Crop enters the thresher through a square hopper and must leave it through a round throat. Design the piece that fills the lower corner on each side; 200 a year, the same blank left and right.

Datum is the throat's centre, x outward, z up; y runs rearward from the front wall.

- Side wall at x 345.
- Ramp, full width, rising from y 8, z -558 to y 278, z -338.
- Throat at y 278: a ring of 339 mm inner radius.
- The rotor's axis is 15 mm below the datum. Its flights sweep a radius of 310 mm and must not touch.

Straw slides over the piece all day, pushed by the flights. It will be welded to wall and ramp.

A cone would blend square into round exactly, but it would have to be rolled to a changing radius. A flat facet across the corner needs only a laser cut, so I accept a polygon.

At the throat the facet's edge is a 45 degree chord, 298 mm long, 334 mm from the throat's centre. Over its middle 116 mm it lies inside the ring's 339 mm, so there straw passes over the ring's edge without catching. With the sheet's thickness on the inner side, about 11 mm remain to the flights. Over the rest of the chord the ring stands proud, by 25 mm at the ramp's end and 29 mm at the wall's. Some crop may lodge there.

From the chord the piece narrows toward the corner of wall and ramp at the front. I cut it off 6% short of the point, which leaves an 18 mm end: a sharp tip would burn away in welding.

The material is 3 mm S235, supported along both long edges.

CAD program (build123d, mm):

```python
"""Inlet cheek, drawn flat: the origin is the uncut point between wall and ramp, x runs along the ramp's edge, and z = 0 is the sheet's middle.

The constants count from the machine's datum: there the throat's centre is at x 375, z 1665, and the front wall at y 500.
"""

import math
from build123d import *

def level(z):
    """Sketch plane for (x, y) at z."""
    return Plane.XY.offset(z)


def corners(points, radii, closed=False):
    """Lines through the points, each corner rounded by its radius."""
    points, turns = [Vector(p) for p in points], []
    for k, p in enumerate(points):
        if not radii[k] or not closed and k in (0, len(points) - 1):
            turns.append((p, None, p))
            continue
        back, on = (points[k - 1] - p).normalized(), (points[(k + 1) % len(points)] - p).normalized()
        half = math.acos(back.dot(on)) / 2
        reach = radii[k] / math.tan(half)
        turns.append((p + back * reach, p + (back + on).normalized() * (radii[k] / math.sin(half) - radii[k]), p + on * reach))
    edges = []
    for k, (start, middle, end) in enumerate(turns):
        if middle is not None:
            edges.append(Edge.make_three_point_arc(start, middle, end))
        if (closed or k < len(turns) - 1) and (turns[(k + 1) % len(turns)][0] - end).length > 1e-6:
            edges.append(Edge.make_line(end, turns[(k + 1) % len(turns)][0]))
    return edges


def sketch(plane, points):
    """A closed outline of (u, v) or (u, v, corner radius) on a plane."""
    return Face(Wire(corners([plane.from_local_coords(p[:2]) for p in points], [p[2] if len(p) > 2 else 0 for p in points], True)))


def plate(plane, points, t, mode=Mode.ADD):
    extrude(sketch(plane, points), abs(t), dir=plane.z_dir * math.copysign(1, t), mode=mode)


AXIS_X = 375
INSIDE_HALF = 345
THRESHER_Y0 = 500
COUNTER = (370, 1650)
ROTOR_Z = COUNTER[1]
ROTOR_R = 310
THROAT_Y, THROAT_Z = 778, ROTOR_Z + 15  # here the square hopper has become a half round
RAMP = [(THRESHER_Y0 + 8, 1107), (THROAT_Y, THROAT_Z - 338)]


def wall_x(s, out=0):
    return AXIS_X + s * (INSIDE_HALF + out)


def inlet_corner(s):
    """The plane of the cheek between ramp and wall, and its corners: a point at the front wall and a chord at the throat."""
    reach = (ROTOR_R + 24) * math.sqrt(2)
    tip, low, high = Vector(wall_x(s), *RAMP[0]), Vector(AXIS_X + s * (reach - THROAT_Z + RAMP[1][1]), *RAMP[1]), Vector(wall_x(s), THROAT_Y, THROAT_Z + INSIDE_HALF - reach)
    return Plane(tip, low - tip, (low - tip).cross(high - tip)), (tip, low, high)


face, (tip, low, high) = inlet_corner(1)
with BuildPart() as cheek:
    plate(level(-1.5), [tuple(face.to_local_coords(p))[:2] for p in (tip + (low - tip) * 0.06, low, high, tip + (high - tip) * 0.06)], 3)

result = cheek.part
```
